- A drone motor's rotor hangs on this part, and the propeller is centred on its upper end.
- Datum: z 0 at the lower face of the lower bearing, z up.
- Bearings 684, bore 4: z 0 to 4 and z 19.2 to 23.2. A 0.3 shim lies outside each.
- Below the lower shim an E-clip, DIN 6799 size 3.2 and 0.6 thick, keeps the rotor from lifting out.
- An aluminium cap sits from z 23.5 to 27.3; its 4.00 bore runs from z 23.7 to 26.7. It must never loosen. It is joined first; then the shaft's lower end goes down through the upper bearing, and the lower bearing is pushed on from below.
- The propeller's hub has a 4.02 bore from z 30.3 to 34.3. To lock or release it, the hub is pushed down 0.7.
- 7.2 N of lift, 6,000 rpm.
- 80,000 a year.

The bearings set the diameter at 4 mm; what remains is where the shaft should be tight. Only the cap needs a firm grip. The shaft is therefore 4.03 over the 3.8 mm inside the cap and 4.00 everywhere else. Its upper end slips through the cap's bore before the thick part bites, and its lower end meets the bearings as a line-to-line push fit.

At 35.6 mm long it ends at z 33.6, exactly where the hub's bore ends when the propeller is pushed down. In use the hub still has about 3 mm of shaft to centre it.

The clip's groove is 3.2 mm across and 0.7 wide, with 1.1 mm of shaft left below it. Both ends are chamfered to lead in.

I head the blank from 420 stainless wire, turn groove and ends, then harden and grind it. Propellers go on and off this end for years, and a soft shaft would wear.

The part in OpenSCAD (millimetres):

```openscad
// Motor shaft. Here z 0 lies 1 mm above the brief's datum, the lower face of the lower bearing.

$fn = 96;

TUBE_TOP = 22.2;
CAP_TOP = 26.3;
SHAFT = 4;
SHAFT_ENDS = [-3, CAP_TOP + 6.3];
LOW_BEARING = -1;
SHIM = 0.3;
CAP_UNDER = TUBE_TOP + SHIM;
CLIP_Z = LOW_BEARING - SHIM - 0.6;
SHAFT_TIGHT = 0.03;

module shaft() {
    low = SHAFT_ENDS[0];
    high = SHAFT_ENDS[1];
    r = SHAFT / 2;
    rotate_extrude()
        polygon([
            [0, low], [r - 0.3, low], [r, low + 0.3],
            [r, CLIP_Z], [1.6, CLIP_Z], [1.6, CLIP_Z + 0.7], [r, CLIP_Z + 0.7],  // groove for DIN 6799 3.2
            [r, CAP_UNDER], [r + SHAFT_TIGHT / 2, CAP_UNDER],
            [r + SHAFT_TIGHT / 2, CAP_TOP], [r, CAP_TOP],  // tight in the cap
            [r, high - 0.4], [r - 0.4, high], [0, high]
        ]);
}

shaft();
```
